Inside a dry hull, a servo's crank pin drives a sliding rod that steers the vehicle. This part joins the two; 20 a year. Datum: the rod's axis, at the pin's position in mid travel.
- Pin: stainless, 4 mm across, square to the rod. Its plain length runs from 3.5 mm on the servo's side of the axis to 4.5 mm on the other, between the horn and the pin's head.
- While it drives the rod, the pin wanders 2 mm to either side of the axis, and up to 2.5 mm at the stops.
- Rod: 3.96 mm, shoulder 11.5 mm behind the datum, then an M3 stud 5 mm long.
- A fixed gland head ends 21 mm behind the datum, and the rod travels up to 6.8 mm toward it.
- Peak force 212 N both ways. Backlash shows directly in the steering.

The pin moves on an arc and the rod in a line, so the pin needs a cross slot. It is 4.05 mm wide, which keeps backlash to a few hundredths, and lets the pin go 3 mm each way where 2.5 mm is needed.

Free-cutting brass runs well on a stainless pin without a bush. At 6 mm thick the part keeps 0.5 mm from the horn and 1.5 mm from the pin's head. The slot's flanks are flat, so the pin bears on a line: with a combined modulus of 72 GPa for steel on brass, the Hertz pressure at peak force is sqrt(212 / 6 x 72000 / (pi x 2)) = 640 MPa. Half-hard brass starts to yield under such a line at about 500 MPa, so the flanks bed in at the peaks. The strip that touches stays under 0.1 mm wide, which lets the pin sink by less than 0.1^2 / (8 x 2) = 0.001 mm and adds no backlash to speak of. Wear can add some, and is untested: grease the slot, and measure its play at each service. The web ahead of the slot is 2.5 mm; taken as a simple beam over the 10 mm slot, it sees under 90 MPa.

The body is 14 mm wide at the slot and tapers to 7 mm at the back, where the rod's shoulder seats. The M3 thread is 6 mm deep, and its drill point stops about 1.2 mm short of the slot. Outline and slot are milled in one set-up, so the slot stands square to the body.

CAD program (build123d, mm):

```python
"""Rod yoke."""

from math import radians, tan
from build123d import *

Y = Vector(0, 1, 0)
PITCH = {2: 0.4, 2.5: 0.45, 3: 0.5, 4: 0.7, 6: 1, 8: 1, 10: 1.5}  # ISO 261; M8 is the fine thread
YOKE_BACK, YOKE_FRONT, YOKE_HALF_W, YOKE_HALF_T, YOKE_SLOT, YOKE_TAP = -11.5, 4.5, 7, 3, 3, (3, 6, 7.5)
CRANK_PIN_D = 4


def at(point, way):
    return Plane(origin=Vector(point), z_dir=Vector(way)).location


def half_section(points):
    with BuildSketch() as sketch:
        with BuildLine():
            Polyline(*points, close=True)
        make_face()
    return sketch.sketch


def turned_on_z(points):
    with BuildPart() as part:
        revolve(Plane.XZ * half_section(points), Axis.Z)
    return part.part


def tapped_hole(d, thread, depth):
    core = d - PITCH[d]
    return turned_on_z([(0, 1), (d / 2, 1), (d / 2, -thread), (core / 2, -thread), (core / 2, -depth), (0, -depth - point_of(core))])


def point_of(d):
    return d / 2 / tan(radians(59))


def yoke_outline():
    with BuildSketch() as sketch:
        Polygon((-3.5, YOKE_BACK), (3.5, YOKE_BACK), (YOKE_HALF_W, -YOKE_FRONT), (YOKE_HALF_W, YOKE_FRONT), (-YOKE_HALF_W, YOKE_FRONT), (-YOKE_HALF_W, -YOKE_FRONT), align=None)
        fillet(sketch.vertices().group_by(Axis.Y)[-1], 3)
    return sketch.sketch


def yoke_slot():
    with BuildSketch() as sketch:
        SlotCenterToCenter(2 * YOKE_SLOT, CRANK_PIN_D + 0.05)
    return sketch.sketch


with BuildPart() as part:
    extrude(yoke_outline(), YOKE_HALF_T, both=True)
    extrude(yoke_slot(), YOKE_HALF_T, both=True, mode=Mode.SUBTRACT)
    with Locations(at((0, YOKE_BACK, 0), -Y)):
        add(tapped_hole(*YOKE_TAP), mode=Mode.SUBTRACT)

result = part.part
```
